Each foot of a walking toy has a roller that may turn forward only. Beside its 12 mm tyre is a 17-tooth ratchet, 3.2 mm wide, with a 5 mm tip radius and a 4.1 mm root radius. Design the piece that stops it from turning back, 200,000 a year. It turns on a fixed 2 mm steel axle, 11.7 mm behind the roller's axle and 6.2 mm above it, between walls 10.5 mm apart. On the way it passes a window whose top is 8.2 mm above the roller's axle. The ratchet occupies the last 3.2 mm of the roller's 10 mm width. When the drive's clutch slips, the tyre may push back with 7.7 N. The toy stays upright in use, and floor dust gets in.

A spring this small is awkward to fit and clogs with dust. The toy walks upright, so the pawl's own weight can drop it into the teeth. Its bore is an easy 2.2 mm on the 2 mm axle.

The nose meets a tooth near the top of the ratchet, so the arm works as a strut back to its axle. The tyre's push becomes 7.7 × 6/4.5 = 10 N at the tooth. Behind the nose the arm is about 1 mm thick and 2.5 mm wide: 4 MPa of compression, and some 20 MPa with bending, which PA6 takes.

The arm lies at one end of a sleeve 10 mm long. The sleeve fills the space between the walls, so the arm stays in line with the ratchet and clear of the tyre. All of it draws along the axle, from a simple two-plate mould.

CAD program (FreeCAD, mm):

```python
"""Pawl. It hangs on its pin, and its nose lies on a tooth's ramp just behind the next tooth's face.

The origin is on the pawl's own axle, at the sleeve's end away from the ratchet: x points to the toy's rear, y up, z along the axle.
The nose's corners are given from the roller's axle, and moved by back and up."""

import math
import FreeCAD as App
import Part
from FreeCAD import Vector

DRAFT = 0.7
PIN_RUN = 2.2
ROLLER_D = 12
ROLLER_W = 10
ROLLER_Y = (-43, 12)
PAWL_AT, PAWL_W = (-31.3, 12.2), 2.5

back, up = ROLLER_Y[0] - PAWL_AT[0], ROLLER_D / 2 - PAWL_AT[1]
nose = [(1, 4.15), (1.3, 4.25), (2.6, 5.1), (6, 5.2), (-back, -up - 1.2), (-back, 1.2 - up), (3, 6.4), (1.3, 5.6)]

length = ROLLER_W - PAWL_W
r = (PIN_RUN + 1.9) / 2
sleeve = Part.makeCone(r, r + length * math.tan(math.radians(DRAFT)), length)
hub = Part.makeCylinder((PIN_RUN + 2.1) / 2, PAWL_W, Vector(0, 0, length))

points = [Vector(u + back, v + up, length) for u, v in nose]
arm = Part.Face(Part.makePolygon(points + points[:1])).extrude(Vector(0, 0, PAWL_W))

pawl = sleeve.multiFuse([hub, arm]).removeSplitter()
pawl = pawl.cut(Part.makeCylinder(PIN_RUN / 2, ROLLER_W)).removeSplitter()

result = pawl
Part.show(result)
```
